- Job: the base of a gantry column, which stands on levelling nuts above an anchored floor plate.
- Datum: column centre; y runs along the gantry.
- Above: a 250 mm square tube, welded on centrally. Two upright gussets on its front and two on its back stand at x = ±103 and reach to y = ±275.
- Below: eight M16 studs at x = ±165, y = ±100 and ±250, with a nut and a 30 mm washer on either side of this plate.
- Room: anchor bolts in the floor plate limit it to 430 x 660 mm.
- Load: 7.5 kN down, and 4.4 kN m of tipping either way from the drives' peak thrust (1.43 kN at 3.1 m).
- Dry hall; 160 a year.

Tipping across the gantry is the harder case, as the stud rows are only 330 mm apart: 4.4 kN m / 0.33 m gives 13.3 kN a row, and half the weight adds 3.75 kN. The studs push 40 mm outside the tube's face and 56 mm outside the gussets'. With 56 mm for all of them, over the 550 mm that the gussets stiffen, a 20 mm plate sees 17.1 kN x 56 mm / 36,700 mm³, or 26 MPa. That is low for S235.

The outline is 380 x 600 mm. It leaves 10 mm beyond the washers at the sides, and 25 mm beyond the gussets for their welds. Holes of 18 mm give the M16 studs some play when the column is lowered on.

A 100 mm opening in the middle keeps the tube from holding water. The plate is flat, so it is laser-cut; the stud holes are drilled. Its edges are broken by 0.5 mm, and it is painted with the column; the washers' seats stay bare.

CAD program (build123d, mm):

```python
"""Foot plate."""

from typing import NamedTuple
from build123d import *

PLATE = 20
CORNER = 5  # of plates
ARRIS = 0.5  # broken off the cut edges and hole mouths that a hand meets, on pieces that aren't tumbled
SLOT_PLAY = 4  # each way, in slotted plates; this one has no slots
FOOT_W = 380
FOOT_L = 600
STUD_X = 165
STUD_YS = (-250, -100, 100, 250)
VENT_D = 100
CLEARANCE = {5: 5.5, 6: 6.6, 8: 9, 10: 11, 12: 13.5, 16: 18}  # ISO 273 medium, except M16, for which it gives 17.5
REAMED_OFF = 0.2  # of a pin hole's diameter
HANGING = (Align.CENTER, Align.CENTER, Align.MAX)
FLIP = Rot(180, 0, 0)


def both(size):
    return -size, size


def up(z):
    return Pos(0, 0, z)


def grid(xs, ys, z=0):
    return [Pos(x, y, z) for x in xs for y in ys]


def each(*levels):
    """Every place of each level within every place of the level before."""
    places = [Location()]
    for level in levels:
        places = [a * b for a in places for b in (level if isinstance(level, list) else [level])]
    return places


class Holes(NamedTuple):
    """Holes of one kind. Each place lies in a mouth, with z pointing out of the piece."""
    places: list
    d: float
    depth: float
    pitch: float = 0
    ream: bool = False
    blind: bool = False
    counterbore: tuple = (0, 0)
    countersink: float = 0
    arris: float = 0  # broken off both mouths

    @property
    def core(self):
        return round(self.d - (REAMED_OFF if self.ream else self.pitch), 1)

    @property
    def seats(self):
        return each(self.places, up(-self.counterbore[1]))


def cleared(places, m, depth):
    return Holes(places, CLEARANCE[m], depth)


def drill(*patterns):
    """Cuts the holes into the piece that is being built."""
    for holes in patterns:
        with Locations(*holes.places):
            if holes.countersink:
                CounterSinkHole(holes.d / 2, holes.countersink / 2, holes.depth, 90)
            else:
                Cylinder(holes.d / 2, holes.depth, align=HANGING, mode=Mode.SUBTRACT)
            if holes.arris:
                with Locations(up(0), up(-holes.depth) * FLIP):
                    Cone(holes.d / 2 - holes.arris, holes.d / 2 + holes.arris, 2 * holes.arris, align=HANGING, mode=Mode.SUBTRACT)
            if holes.counterbore[0]:
                Cylinder(holes.counterbore[0] / 2, holes.counterbore[1], align=HANGING, mode=Mode.SUBTRACT)
            if holes.blind:
                Cylinder(holes.core / 2, holes.depth + (1 if holes.ream else 3 * holes.pitch), align=HANGING, mode=Mode.SUBTRACT)


STUD_SPOTS = grid(both(STUD_X), STUD_YS)
FOOT_PLATE_HOLES = [cleared(each(up(PLATE), STUD_SPOTS), 16, PLATE)]
width = FOOT_W
length = FOOT_L
thickness = PLATE
holes = FOOT_PLATE_HOLES
hole_d = VENT_D
corner = CORNER
slots = ()
slot_w = 0
arris = ARRIS

with BuildPart() as part:
    with BuildSketch():
        RectangleRounded(width, length, corner)
        if hole_d:
            Circle(hole_d / 2, mode=Mode.SUBTRACT)
        if slots:
            with Locations(*slots):
                SlotCenterToCenter(2 * SLOT_PLAY, slot_w, mode=Mode.SUBTRACT)
    extrude(amount=thickness)
    if arris:
        chamfer(part.faces().filter_by(Plane.XY).edges(), arris)
    drill(*holes)

result = part.part
```
